- Turns a pad ring under a window cleaning robot and lets air up through itself.
- Datum: glass and disc axis; radii and heights in mm.
- Shaft: a 5.8 square with corners on a 7.9 circle, from height 9 to 20.8, M3 thread in its end.
- Pad ring: eye of radius 41.6, heights 6 to 8; socket of radius 50.2, heights 8 to 15; six lugs 10.4 wide, radii 45 to 46.6, up to 16.4. A user pushes it on at any angle and pulls it off.
- A rubber lip needs a smooth face at height 18.4, radius 47.5.
- Above: the body at 21, with a boss down to 17.6 at radius 29.2, and an air port at radius 35.5.
- Loads: 1.75 N m, 40 N upward.
- Damp, 0 to 40 °C; 120,000 a year.

The wheel must spring, slide under rubber and stay wet, so it is moulded acetal.

Ten vanes join the hub to the wall at radius 39.5 and leave the rest open to air. At peak each carries 1,750/10 = 175 N mm. They taper from 2.5 to 1.7 mm, because the bending is greatest at the hub; the stress is estimated at 22 MPa. Their tops end at height 16.6, 1 mm under the boss.

Outside them a flat land faces the rubber lip. Beneath it hang 24 webs. The ring's six lugs fit between any of them, and the webs' feet are ridges, so the ring finds its place within 15°.

Five tongues, 12 mm wide at the root and slit free of the wall, snap under the ring's eye by 0.6 mm. Their backs slope, so a pull releases them. Windows in the land let the mould reach those backs without slides. The forces to push the ring on and pull it off are to be tested.

The part in CadQuery (millimetres):

```python
"""Vaned wheel."""

import math
import cadquery as cq

WALL, INNER_WALL, RIB, DRAFT = 2, 1.6, 1.2, 0.6
CLEAR_D = 3.3
SMALL_ROOT_R = RIB / 2
SHUT_OFF = 3  # the lean of faces on which the halves of a mould close
BASE_Z = 21
SEAL_GAP = 2.6
SHAFT_FOOT_D = 7.9
FOOT_FLATS = 5.8
SQUARE_GRIP = 0.08
SHAFT_Z = 9
HUB_Z = 20.5
RING_EYE = 41.6
RING_DECK = 8
WHEEL_R, WHEEL_EYE, WHEEL_HUB_D, VANES, VANE_T = 50, 39.5, 12, 10, (2.5, 1.7)  # the vanes carry the disc's torque, and taper from the hub to the wall
CATCHES, CATCH_W, CATCH_R, CATCH_Z, CATCH_SLIT = 5, 12, 41, (4, 14), 1.2  # sprung tongues of the wheel's inner wall: outer face, tip and root
CATCH_GRIP, CATCH_BACK, CATCH_LEAD, CATCH_WINDOW_R = 0.6, 55, 25, 43  # the ring goes on with about 50 N and peels off with about 30 N at its rim
WEBS = 24
WEB_T = 1
WEB_R = 43.8
RIDGE = 0.2


def tan(angle):
    return math.tan(math.radians(angle))


def turned(points):
    """An (r, z) outline revolved about Z."""
    return cq.Workplane("XZ").polyline(points).close().revolve(360, (0, 0, 0), (0, 1, 0))


def prism(points, start, end):
    """A (y, z) outline extruded along X."""
    return cq.Workplane("YZ").workplane(offset=start).polyline(points).close().extrude(end - start)


def peg(d, z0, z1, lean=DRAFT):
    """A round post or bore, d across at z0, that narrows by lean toward z1."""
    end = d / 2 - abs(z1 - z0) * tan(lean)
    return turned([(0, z0), (d / 2, z0), (end, z1), (0, z1)])


def around(tool, count, start=0):
    """Copies of a tool, evenly turned about Z."""
    shape = tool.val()
    return cq.Workplane("XY").polarArray(0, start, 360, count).eachpoint(lambda loc: shape.moved(loc))


def catch_back(r):
    """The height of a catch's back, which bears on the lower edge of the ring's eye."""
    return RING_DECK - WALL - (r - RING_EYE) / tan(CATCH_BACK)


def catch_barb():
    crest, tip, foot = RING_EYE + CATCH_GRIP, CATCH_Z[0], SHAFT_Z - WALL
    nose = crest - (catch_back(crest) - 0.3 - tip) * tan(CATCH_LEAD)
    section = [(WHEEL_EYE, foot), (WHEEL_EYE + 0.6, tip), (nose, tip), (crest, catch_back(crest) - 0.3), (crest, catch_back(crest)), (CATCH_R, catch_back(CATCH_R)), (CATCH_R, foot)]
    half = CATCH_W / 2 + 1
    return turned(section).intersect(prism([(-half, tip), (half, tip), (half, foot), (-half, foot)], 0, WHEEL_R))


def catch_slits():
    root, end = CATCH_Z[1], CATCH_Z[0] - 1
    inner, outer = CATCH_W / 2, CATCH_W / 2 + CATCH_SLIT
    spread = (root - end) * tan(SHUT_OFF)
    slit = prism([(inner - spread, end), (outer + spread, end), (outer, root), (inner, root)], WHEEL_EYE - 1.5, CATCH_WINDOW_R)
    return slit.mirror("XZ", union=True)


def catch_window():
    """The way through the land by which the mould reaches a catch's back; its sides run on from the catch's."""
    crest, top = RING_EYE + CATCH_GRIP, BASE_Z - SEAL_GAP
    foot, half = CATCH_WINDOW_R - (top - catch_back(crest)) * tan(SHUT_OFF), CATCH_W / 2 - (CATCH_Z[1] - CATCH_Z[0]) * tan(SHUT_OFF)
    section = [(CATCH_R, catch_back(CATCH_R)), (crest, catch_back(crest)), (foot, catch_back(crest)), (CATCH_WINDOW_R, top), (CATCH_R - 0.12, top)]
    wide = half + (top - CATCH_Z[0]) * tan(SHUT_OFF)
    sides = [(-half, CATCH_Z[0]), (half, CATCH_Z[0]), (wide, top), (-wide, top)]
    return turned(section).intersect(prism(sides, 0, WHEEL_R))


top, r, eye = BASE_Z - SEAL_GAP, WHEEL_R, WHEEL_EYE
land, foot, web = top - 1.8, SHAFT_Z - WALL, WEB_T / 2

# The rim, with rounded corners under its land
wheel = turned([(eye, foot), (eye + INNER_WALL, foot), (eye + INNER_WALL + 0.15, land), (r - 1.7, land), (r - 1.6, RING_DECK), (r - 0.5, RING_DECK), (r - 0.1, RING_DECK + 1), (r, top - 0.6), (r - 0.6, top), (eye + 0.2, top)])
wheel = wheel.edges("%CIRCLE").filter(lambda e: abs(e.radius() - (eye + INNER_WALL + 0.15)) < 0.01).fillet(0.5)
wheel = wheel.edges("%CIRCLE").filter(lambda e: abs(e.radius() - (r - 1.7)) < 0.01).fillet(0.4)

# The hub and the vanes
wheel = wheel.union(peg(WHEEL_HUB_D, foot, HUB_Z))
vane = [(WHEEL_HUB_D / 2 - 1, VANE_T[0] / 2), (eye + 0.6, VANE_T[1] / 2)]
vane = (
    cq.Workplane("XY", origin=(0, 0, foot))
    .polyline([*[(x, -y) for x, y in vane], *vane[::-1]])
    .close()
    .extrude(land - foot, taper=DRAFT)
)
wheel = wheel.union(around(vane, VANES))
wheel = (
    wheel.edges()
    .filter(lambda e: abs(abs(e.endPoint().z - e.startPoint().z) - (land - foot)) < 0.01)
    .fillet(SMALL_ROOT_R)  # both ends of each vane
)

# The ring's lugs drop between any of these; their feet are ridges
ridge = [(0, RING_DECK + 0.4), (web, RING_DECK + 1.1), (web + 0.08, land + 0.5), (-web - 0.08, land + 0.5), (-web, RING_DECK + 1.1)]
lean = (land + 0.5 - RING_DECK) * tan(DRAFT)
web_side = (
    cq.Workplane("XZ")
    .polyline([(WEB_R + lean, RING_DECK), (r - 1.5 - lean, RING_DECK), (r - 1.5, land + 0.5), (WEB_R, land + 0.5)])
    .close()
    .extrude(WEB_T, both=True)
)
ribs = prism(ridge, eye, r).edges("<Z").fillet(RIDGE).intersect(web_side)
wheel = wheel.union(around(ribs, WEBS, 180 / WEBS))

# The catches
wheel = wheel.union(around(catch_barb(), CATCHES, 180 / VANES))
wheel = wheel.cut(around(catch_slits(), CATCHES, 180 / VANES))
wheel = wheel.cut(around(catch_window(), CATCHES, 180 / VANES))

# The section of the output shaft where it is square
flats = FOOT_FLATS - SQUARE_GRIP
shaft = (
    cq.Workplane("XY", origin=(0, 0, SHAFT_Z))
    .circle((SHAFT_FOOT_D - SQUARE_GRIP) / 2)
    .extrude(HUB_Z - SHAFT_Z)
    .intersect(cq.Workplane("XY", origin=(0, 0, SHAFT_Z)).rect(flats, flats).extrude(HUB_Z - SHAFT_Z))
)
wheel = wheel.cut(shaft)

# The lead-in for the shaft
wide = (FOOT_FLATS + 0.6) / 2
narrow = wide - tan(30)
lead_flats = prism([(-narrow, HUB_Z - 1), (narrow, HUB_Z - 1), (wide, HUB_Z), (-wide, HUB_Z)], -SHAFT_FOOT_D, SHAFT_FOOT_D)
lead = (
    peg(SHAFT_FOOT_D + 0.6, HUB_Z, HUB_Z - 1, 30)
    .intersect(lead_flats)
    .intersect(lead_flats.rotate((0, 0, 0), (0, 0, 1), 90))
)
wheel = wheel.cut(lead)

wheel = wheel.cut(peg(CLEAR_D, foot, SHAFT_Z, lean=-DRAFT))

result = wheel
```
